A folding shovel's blade hinges between two upright lugs. This part is the right lug with its fixing to the blade. Datum: the middle of the blade's back edge on its hollow face; x toward the blade's point, y out through this lug, z up.

- Blade face: hollow, 200 mm radius about an axis along x, half-width 69. A groove of 5 mm radius runs along y = 44, 4.5 mm deep at the back edge and rising evenly to 2 mm at x = 137; 5 mm radii blend its edges into the face.
- Rivets square to the face at x = 7.5 and 19.5: 5 mm at y = 26.5, 4 mm at y = 57.
- Pivot pin: 10 mm, along y at x = 13, z = 22. Its 12 mm, 90° countersunk head ends at y = 15 and enters straight from outside.
- A 14 mm wide tongue, centred on y = 0, swings beside the lug.
- A flat locking ring, 33.5 mm across, bears 13 mm from the pin's axis, in front, above and behind. It retreats 5 mm to free the hinge.
- Loads: 50 N·m about the pin; 800 N forward at y = 57.
- Wet soil. 100,000 a year.

The pin's moment twists the arm that lies on the blade, so that arm must be thick near the lug. At about 6 mm it sees 50,000 / (0.285 × 26 × 6²) = 187 MPa; at 2.5 mm, where the factor is 0.313, it would see 980. Its outer end must be thin, though, or the pin's head could not pass above it. It tapers to 2.5 mm there and leaves about 1.8 mm.

Such a change of thickness calls for a drop forging, in C45, toughened and blued, with 5.5° draft and a 4 mm fillet at the lug's root. The lug's inner face and its front and back flats are drawn finished, without draft; the forging needs draft and about 1 mm of stock there, and the same stock on the top flat, all milled off before bluing. The lug is 7 mm thick at the top, with its inner face 7.3 mm from the middle, so the tongue has 0.3 mm on this side.

Three flats lie 13 mm from the pin. The 3 mm corners between them reach 17.1 mm, which the retreating ring clears by 0.9 mm. The strap dips with the blade's groove instead of bridging it. The pin's hole is countersunk to sink the head.

The model, in FreeCAD:

```python
"""Right bracket."""

from math import asin, degrees, radians, sqrt, tan

import FreeCAD as App
import Part
from FreeCAD import Vector

BLADE_L, BLADE_W = 205, 138  # to where the cutting edges meet; across the shoulder
DISH_R = 200
RIB_Y, RIB_L, RIB_R, RIB_BLEND = 44, 137, 5, 5
RIB_DEEP, RIB_SHALLOW = 4.5, 2  # at the shoulder, and at the rib's end
RIVET_X, RIVET_Y = (7.5, 19.5), (26.5, 57)
RIVET_D = (5, 4)  # the rivets beside the lug carry most
HOLE_PLAY = 0.2  # of every rivet in its hole
STRAP_W, STRAP_END = 26, 68.5
STRAP_T, STRAP_TAPER = 2.5, 4.5  # at its end, and the degrees by which it thickens toward the lug
STRAP_CORNER_R, STRAP_EDGE_R = 2, 1
DIP_DEEP, DIP_BLEND = 3.5, 3  # where the strap follows the rib
LUG_T, LUG_CORNER_R, LUG_ROOT_R = 7, 3, 4
LUG_FOOT = 21.5  # from this y on, the flats run out into the strap's draft
PIVOT_H = 22  # the pivot's anvil and punch pass over the straps' ends
FORGE_DRAFT = 5.5
PIN_D = 10
PIN_L = 30
PIN_FLARE = 1  # by which head and tail stand out from their shanks
NOSE_W = 14
SIDE_PLAY = 0.6  # of the nose between the lugs
SLOPE = tan(radians(FORGE_DRAFT))
FLAT = STRAP_W / 2  # from the pivot to each of the three locking flats
LUG_GAP = NOSE_W + SIDE_PLAY
LUG_TOP = PIVOT_H + FLAT
X_AXIS = Vector(1, 0, 0)


def on_dish(x, y, up=0):
    """The place on the blade's hollow face at x, y, with its z along the normal."""
    turn = App.Placement(Vector(x, 0, DISH_R), App.Rotation(X_AXIS, degrees(asin(y / DISH_R))))
    return turn * App.Placement(Vector(0, 0, up - DISH_R), App.Rotation())


def on_strap(x, y, up=0):
    """The like on the right strap's upper face: the dish, lifted and tilted about the strap's end."""
    end = on_dish(0, STRAP_END, STRAP_T)
    tilt = App.Placement(Vector(0, 0, 0), App.Rotation(X_AXIS, -STRAP_TAPER))
    return end * tilt * end.inverse() * on_dish(x, y, STRAP_T + up)


def hollow():
    """All that lies above the blade's hollow face."""
    side = BLADE_W / 2 + 30
    rim = DISH_R - sqrt(DISH_R**2 - side**2)
    left, right = Vector(-50, -side, rim), Vector(-50, side, rim)
    arc = Part.Arc(left, Vector(-50, 0, 0), right).toShape()
    rest = Part.makePolygon([right, Vector(-50, side, 60), Vector(-50, -side, 60), left])
    form = Part.Face(Part.Wire([arc, rest])).extrude(Vector(BLADE_L + 90, 0, 0))

    length, bulge = RIB_L + 30, RIB_R * sqrt(0.5)
    for y in (-RIB_Y, RIB_Y):  # each rib rises out of the dish toward the point
        end = on_dish(RIB_L, y, RIB_R - RIB_SHALLOW).Base
        way = on_dish(0, y, RIB_R - RIB_DEEP).Base - end
        way.normalize()
        up = way.cross(Vector(0, 0, 1)).cross(way)
        up.normalize()

        def at(along, above):
            return end + way * along + up * above

        outline = [
            Part.Arc(at(-RIB_R, 0), at(-bulge, bulge), at(0, RIB_R)),
            Part.LineSegment(at(0, RIB_R), at(length, RIB_R)),
            Part.Arc(at(length, RIB_R), at(length + bulge, bulge), at(length + RIB_R, 0)),
            Part.LineSegment(at(length + RIB_R, 0), at(-RIB_R, 0)),
        ]
        rib = Part.Face(Part.Wire([c.toShape() for c in outline])).revolve(end, way, 360)
        form = form.fuse(rib)

    dish = max((f for f in form.Faces if isinstance(f.Surface, Part.Cylinder)), key=lambda f: f.Area)
    rim_wire = dish.OuterWire
    edges = [e for w in dish.Wires if not w.isSame(rim_wire) for e in w.Edges]
    return form.makeFillet(RIB_BLEND, edges)


def strap():
    """The right bracket's strap, reaching below the blade's face."""
    deep, start = STRAP_T + 2 * RIB_DEEP, (LUG_GAP + LUG_T) / 2
    top = STRAP_W / 2 - STRAP_T * SLOPE
    bottom = top + deep * SLOPE
    place = on_strap(FLAT, start)
    corners = [(-bottom, -deep), (bottom, -deep), (top, 0), (-top, 0), (-bottom, -deep)]
    section = Part.Face(Part.makePolygon([place.multVec(Vector(x, 0, z)) for x, z in corners]))
    body = section.revolve(
        place.multVec(Vector(0, 0, DISH_R - STRAP_T)),
        X_AXIS,
        degrees(asin(STRAP_END / DISH_R) - asin(start / DISH_R)),
    )

    end = max(body.Faces, key=lambda f: f.CenterOfMass.y)
    body = body.makeFillet(STRAP_CORNER_R, [e for e in end.Edges if e.BoundBox.ZLength > STRAP_T])

    dip = Part.makeCylinder(RIB_R, 2 * STRAP_W)
    dip.Placement = on_strap(FLAT, RIB_Y, RIB_R - DIP_DEEP) * App.Placement(
        Vector(STRAP_W, 0, 0), App.Rotation(Vector(0, 1, 0), -90)
    )
    body = body.cut(dip)
    across = [
        e for e in body.Edges
        if e.BoundBox.XLength > STRAP_W / 2 and abs(e.CenterOfMass.y - RIB_Y) < 2 * RIB_R
    ]
    body = body.makeFillet(DIP_BLEND, across)

    highest = max(body.Edges, key=lambda e: e.CenterOfMass.z)
    return body.makeFillet(STRAP_EDGE_R, [highest])  # runs round the whole rim


def lug():
    """The right lug: a flat cheek inside; draft and a root fillet outside."""
    inside, outside = LUG_GAP / 2, LUG_GAP / 2 + LUG_T

    def block(corners):
        points = [Vector(0, y, z) for y, z in corners]
        return Part.Face(Part.makePolygon(points + points[:1])).extrude(Vector(STRAP_W, 0, 0))

    above_strap = Part.makeCylinder(
        DISH_R - STRAP_T, STRAP_W, on_strap(0, 0, DISH_R - STRAP_T).Base, X_AXIS
    )
    foot = block(
        [(inside, 0), (LUG_FOOT, 0), (LUG_FOOT - PIVOT_H * SLOPE, PIVOT_H), (inside, PIVOT_H)]
    ).cut(above_strap)
    cheek = block(
        [(inside, 0), (outside + LUG_TOP * SLOPE, 0), (outside, LUG_TOP), (inside, LUG_TOP)]
    )
    body = foot.fuse(cheek).removeSplitter()
    near = Vector(STRAP_W / 2, outside, LUG_T)
    root = min(body.Edges, key=lambda e: (e.CenterOfMass - near).Length)
    return body.makeFillet(LUG_ROOT_R, [root])


def countersunk(d, head_d, grip):
    """A shank along z with a 90 degree cone that runs out past each end, to cut the pivot pin's hole."""
    shank, end = (grip - head_d + d) / 2, grip / 2 + 2
    corners = [
        (0, -end), (head_d / 2 + 2, -end), (d / 2, -shank),
        (d / 2, shank), (head_d / 2 + 2, end), (0, end), (0, -end),
    ]
    section = Part.Face(Part.makePolygon([Vector(x, 0, z) for x, z in corners]))
    return section.revolve(Vector(0, 0, 0), Vector(0, 0, 1), 360)


# the front and back flats are flush with the strap's edges
flats = []
for x in (-FLAT, STRAP_W):
    reach = LUG_FOOT + STRAP_CORNER_R
    flat = Part.makeBox(FLAT, 2 * reach, 2 * LUG_TOP, Vector(x, -reach, -LUG_TOP))
    upright = [e for e in flat.Edges if e.BoundBox.ZLength > LUG_TOP]
    flats.append(flat.makeFillet(STRAP_CORNER_R, upright))

bracket = strap()
for flat in flats:
    bracket = bracket.cut(flat)
bracket = bracket.fuse(lug()).removeSplitter()
top_face = max(bracket.Faces, key=lambda f: f.CenterOfMass.z)
bracket = bracket.makeFillet(
    LUG_CORNER_R, [e for e in top_face.Edges if e.BoundBox.YLength > LUG_T / 2]
)
bracket = bracket.common(hollow())

for y, d in zip(RIVET_Y, RIVET_D):
    for x in RIVET_X:
        hole = Part.makeCylinder((d + HOLE_PLAY) / 2, 2 * LUG_TOP)
        hole.Placement = on_dish(x, y, -LUG_TOP)
        bracket = bracket.cut(hole)

pin_hole = countersunk(PIN_D + HOLE_PLAY, PIN_D + 2 * PIN_FLARE, PIN_L)
pin_hole.Placement = App.Placement(Vector(FLAT, 0, PIVOT_H), App.Rotation(X_AXIS, 90))
bracket = bracket.cut(pin_hole)

result = bracket
Part.show(result)
```
